Four instrument slides of a surgical robot stand on one base that turns with the roll bearing. Design that base. Datum: roll axis at x = y = 0; the pattern repeats when turned by 180°.

- Below: the bearing ring, four M5 threads on a 65 mm circle at 0, 90, 180 and 270°, under an 82 mm shim 1 mm thick. A slip ring of 122 to 150 mm is bonded on; its leads rise at 45, 135, 225 and 315° on a 136 mm circle. Outside the slip ring, the base turns 6 mm above the fixed yoke.
- Through the middle passes a 30.4 mm sterile guide.
- Above: upright plates 8 mm thick at y = ±126, with M4 threads at x = -70, 0, 70 and 3 mm dowels at x = ±35.
- Slide motors at (-10, 107) and (70, 107), each with M3 threads at (-7.5, -7.5) and (7.5, 7.5) from its centre. Each pushes a tool, whose axis lies at y = 6, with up to 300 N. The slides bring their drive packs down to 7 mm above the base.
- Covers screw to the sides at x = ±97, y = ±60 and ±150; their ends are at y = ±179.
- 40 a year.

Everything on this base must stay square to the roll axis, so it is one flat plate of 6061, 10 mm thick, milled from stock. Two slides pushing together bend it most. The tools push back 101 mm inside the motors, and the upright, which guides the slides, puts that couple into the plate: 600 N × 101 mm is 61 N m, and a section 194 × 10 mm between motors and upright sees about 19 MPa.

The plate bears that, but the upright's three M4 screws don't. They sit in the middle of its 8 mm, 4 mm from the edge on which it tips: 61 N m / 4 mm is 15 kN, or 5 kN a screw, and an M4 of class 8.8 is tightened to about 4 kN. At full push the joint opens and the upright leans. So each upright needs a foot, 8 mm thick and of one piece with it, that reaches out to y = ±160, and this base needs three more 4.5 mm holes on each side, at x = -70, 0, 70 and y = ±150, for screws into that foot. The two rows are then 24 mm apart, and the couple pulls with 2.5 kN, under 0.9 kN a screw.

The plate measures 194 × 357 mm with 19 mm corners, so the covers lie against its sides. Eight M4 threads in the long edges, 12 mm deep, hold them; 10 mm of thickness leaves 3 mm on each side of the thread.

Each upright is located by one reamed hole and one slot that points at it, both 6 mm deep. Two round holes would fight over their spacing. The screws for uprights and motors come from below through clearance holes; their heads, 4 mm high at the most, pass 2 mm above the yoke. The bearing ring's M5 screws come from above, and their 5 mm heads stay 2 mm below the drive packs. The middle is bored 31 mm for the guide, and four 11 mm holes pass the slip ring's leads.

The part in FreeCAD (millimetres):

```python
"""Cluster floor."""

import FreeCAD as App
import Part
from FreeCAD import Vector
import math

CLEAR = {2: 2.4, 2.5: 2.9, 3: 3.4, 4: 4.5, 5: 5.5, 6: 6.6, 8: 9, 10: 11, 12: 13.5}  # ISO 273, medium
SKIN = 3  # wall of the formed and printed covers
MIDDLE = [(0, 0)]


def ring(diameter, count, start=0):
    """Spots on a bolt circle."""
    turns = [math.radians(start + 360 * k / count) for k in range(count)]
    return [(diameter / 2 * math.cos(a), diameter / 2 * math.sin(a)) for a in turns]


def grid(us, vs):
    return [(u, v) for u in us for v in vs]


def both(size, middle=0):
    return (middle - size, middle + size)


def spot(axis, level, uv):
    """The point at level on an axis; uv are its other two coordinates, in the order x, y, z."""
    u, v = uv
    return {"X": Vector(level, u, v), "Y": Vector(u, level, v), "Z": Vector(u, v, level)}[axis]


def block(x, y, z, r):
    box = Part.makeBox(x[1] - x[0], y[1] - y[0], z[1] - z[0], Vector(x[0], y[0], z[0]))
    upright = [e for e in box.Edges if abs(e.Vertexes[0].Z - e.Vertexes[-1].Z) > 1e-6]
    return box.makeFillet(r, upright)


def discs(axis, span, d, spots=MIDDLE):
    way = spot(axis, 1, (0, 0))
    return [Part.makeCylinder(d / 2, abs(span[1] - span[0]), spot(axis, min(span), uv), way) for uv in spots]


SLOT_WIDER = 0.05
DOWEL_SLOT_DEEP = 6
PIN_SLOT_PLAY = 0.25  # a pin's play toward each end of its slot


def pin_seats(span, d, spots, wider=0):
    """For two small upright pins: a hole for the first, and for the second a slot that points at this hole."""
    first, second = (spot("Z", span[0], uv) for uv in spots)
    along = (second - first).normalize()
    a, b = (second + along * play for play in both(PIN_SLOT_PLAY))
    r = (d + wider) / 2
    tip = along * r
    flank = Vector(-along.y, along.x, 0) * r
    edges = [
        Part.LineSegment(a - flank, b - flank).toShape(),
        Part.Arc(b - flank, b + tip, b + flank).toShape(),
        Part.LineSegment(b + flank, a + flank).toShape(),
        Part.Arc(a + flank, a - tip, a - flank).toShape(),
    ]
    slot = Part.Face(Part.Wire(edges)).extrude(Vector(0, 0, span[1] - span[0]))
    return discs("Z", span, d, spots[:1]) + [slot]


CLUSTER_X, CLUSTER_Y, CLUSTER_Z, CLUSTER_R = 100, 182, (-180, 199), 22
FLOOR_Z = (CLUSTER_Z[0], CLUSTER_Z[0] + 10)
ROLL_RING = dict(inner=ring(65, 8))
SLIP_LEADS = ring(136, 4, 45)
SMALL_DOWEL_D = 3
CHEEK_Y = (122, 130)
CHEEK_FOOT_SCREWS = grid((-70, 0, 70), [sum(CHEEK_Y) / 2])
FLOOR_EDGE_SCREWS = grid((-150, -60, 60, 150), [sum(FLOOR_Z) / 2])
SLIDE_X = both(40)
SLIDE_SCREW = (30, 107)
SLIDE_MOTOR_SCREWS = [(-7.5, -7.5), (7.5, 7.5)]
CHEEK_DOWELS = grid(both(35), [sum(CHEEK_Y) / 2])
SHAFT_GUIDE_D = 30.4

half = CLUSTER_X - SKIN
floor = block(both(half), both(CLUSTER_Y - SKIN - 0.5), FLOOR_Z, CLUSTER_R - SKIN)
holes = discs("Z", FLOOR_Z, SHAFT_GUIDE_D + 0.6)
holes += discs("Z", FLOOR_Z, CLEAR[5], ROLL_RING["inner"][::2])
holes += discs("Z", FLOOR_Z, 11, SLIP_LEADS)
for side in (1, -1):
    holes += discs("Z", FLOOR_Z, CLEAR[4], [(side * x, side * y) for x, y in CHEEK_FOOT_SCREWS])
    holes += pin_seats((FLOOR_Z[1] - DOWEL_SLOT_DEEP, FLOOR_Z[1]), SMALL_DOWEL_D, [(side * x, side * y) for x, y in CHEEK_DOWELS], wider=SLOT_WIDER)
    holes += discs("Z", FLOOR_Z, CLEAR[3], [(side * (x + SLIDE_SCREW[0] + u), side * (SLIDE_SCREW[1] + v)) for x in SLIDE_X for u, v in SLIDE_MOTOR_SCREWS])
    holes += discs("X", (side * half, side * (half - 12)), 4, FLOOR_EDGE_SCREWS)

result = floor.cut(holes)
Part.show(result)
```
